This member crosses the foot of a palletizer's tower and catches the hoist's carriage at its lowest point. It runs between two upright side plates, 5 mm thick, whose inner faces are 1,490 mm apart.

Two buffer pads, 60 mm wide across the tower, are welded on top, 470 mm either side of the middle. Their undersides lie 80 mm above the floor. A cable tray on the floor, 20 mm high, is welded to the underside. A tab, 5 mm thick, which holds the hoist's lower limit switch, is welded to the front face near the right end.

With a full pallet the carriage rests 4.8 kN on each pad. A runaway could double that for a moment.

Water stands on this floor after cleaning. One per machine, 12 a year.

The tray and the pads leave exactly 60 mm of height, so I take square tube 60 x 60 x 3 in stainless 304. It is sawn to 1,490 mm and welded to the side plates, which close its ends. The underside stays 20 mm off the wet floor.

Each pad sits 745 - 470 = 275 mm from its end. At rest the moment is 4.8 kN x 275 mm = 1.32 kN m. Over about 12,000 mm³ that gives 110 MPa, roughly half the yield of 215.

A runaway at twice the load would bring 220 MPa, if the ends are taken as hinged. That is at yield, and the tie may keep a slight bend. I accept this for a rare event, provided that the tie is checked afterwards. A thicker wall is the remedy if tests show more.

There are no holes. Everything that the tie carries is welded on.

CAD program (build123d, mm):

```python
"""Rear tie, drawn along Z from one end, about its own axis. In the tower it lies level, with that axis 50 mm above the floor."""

import math
from collections import namedtuple
from build123d import *

Tube = namedtuple("Tube", "size wall corner")
GIRT = Tube(60, 3, 4.5)


def sin(angle):
    return math.sin(math.radians(angle))


def cos(angle):
    return math.cos(math.radians(angle))


OUTER_X = 750
SILL_T = 5
REAR_TIE_L = 2 * (OUTER_X - SILL_T)
tube = GIRT
length = REAR_TIE_L
start = 0
end = 0
holes = ()
hole = 0
through = False

spare = tube.size if start or end else 0
with BuildPart() as part:
    with BuildSketch(Plane.XY.offset(-spare)):
        RectangleRounded(tube.size, tube.size, tube.corner)
        RectangleRounded(tube.size - 2 * tube.wall, tube.size - 2 * tube.wall, tube.corner - tube.wall, mode=Mode.SUBTRACT)
    extrude(amount=length + 2 * spare)
    if spare:
        split(bisect_by=Plane((0, 0, 0), z_dir=(-sin(start), 0, cos(start))), keep=Keep.TOP)
        split(bisect_by=Plane((0, 0, length), z_dir=(-sin(end), 0, cos(end))), keep=Keep.BOTTOM)
    if holes:
        with BuildSketch(Plane.YZ):
            with Locations(*holes):
                Circle(hole / 2)
        extrude(amount=tube.size, both=through, mode=Mode.SUBTRACT)

result = part.part
```
